Technicians plug into the robot at its right flank. The sockets must lie below the surface, so that nothing is knocked off in an aisle. Design the recess that holds them: one per robot, 60 a year.

The shell there is 3 mm ABS, flat from front to back, and leans inward by about 3 degrees toward the top. It has an upright window, 48 mm wide and 158 mm high with 6 mm corners; the window's centre is our datum.

Four round units go in from outside and are held by nuts behind: network and USB (M16, nut 22 mm), a brake release button (M12, nut 18 mm) and a charging socket (M28, nut 34 mm). Their flanges are 5 mm larger than the thread and stand 3 mm high. They thread over 12 mm. Plugging in pushes with perhaps 50 N.

The recess needs an upright floor behind a leaning wall, so its sides differ in depth all round. Sintered PA12 makes that without a tool, and it is painted afterwards.

The floor is 3 mm thick and lies about 11 mm below the shell's face at the centre, less at the top and more at the bottom. The 3 mm flanges stay below the surface. The hollow matches the window, 48 by 158 mm. Its 5 mm side walls end in a face that follows the shell's inside; that rim is the glue area, and 50 N on it is nothing.

The four units stand in one column at +55, +23, −5 and −46 mm. The closest nuts, those of the USB socket and the release button, still leave 8 mm between them for a spanner. Each hole is 0.4 mm larger than its thread.

CAD program (CadQuery, mm):

```python
"""Service cup, where it stands in the robot: X points out of the right flank, Z up from the ground. The window's centre is at y = -91, z = 945."""

import math
import cadquery as cq

WALL = 3
SHELL_TOP = 1410
SHOULDER_ROWS = [(190, 255, 92), (430, 255, 92), (630, 250, 92), (830, 242, 93), (1030, 231, 94), (1230, 219, 94), (SHELL_TOP, 208, 92)]  # z, half width, rear
SHOULDER_R = 68
SERVICE_AT, SERVICE_SIZE, SERVICE_FLOOR = (-91, 945), (48, 158), 225


def tan(degrees):
    return math.tan(math.radians(degrees))


def rear_plan(z, half, rear, r, inset):
    lean = lambda x: rear - inset + (150 - x) * tan(3)
    corners = [(100 - inset, -200 - inset), (half - inset, -200 - inset), (half - inset, lean(half - inset)), (100 - inset, lean(100 - inset))]
    plan = cq.Sketch().polygon(corners + corners[:1]).vertices(">(1,1,0)").fillet(r - inset).reset()
    return plan.moved(cq.Location((0, 0, z)))


def shoulder(inset):
    return cq.Workplane("XY").placeSketch(*[rear_plan(*row, SHOULDER_R, inset) for row in SHOULDER_ROWS]).loft()


def service_block(x, length, grow=0):
    (y, z), (w, h) = SERVICE_AT, SERVICE_SIZE
    return (
        cq.Workplane("YZ", origin=(x, y, z))
        .rect(w + 2 * grow, h + 2 * grow)
        .extrude(length)
        .edges("|X")
        .fillet(6 + grow)
    )


SOCKETS = [("Network socket", 1000, 16), ("USB socket", 968, 16), ("Release button", 940, 12), ("Charge socket", 899, 28)]  # name, z, thread

cup = (
    service_block(SERVICE_FLOOR - WALL, 40, 5)
    .intersect(shoulder(WALL + 0.1))
    .cut(service_block(SERVICE_FLOOR, 40))
)
for _, z, d in SOCKETS:
    cup = cup.cut(
        cq.Workplane("YZ", origin=(SERVICE_FLOOR, SERVICE_AT[0], z))
        .circle((d + 0.4) / 2)
        .extrude(-WALL)
    )

result = cup
```
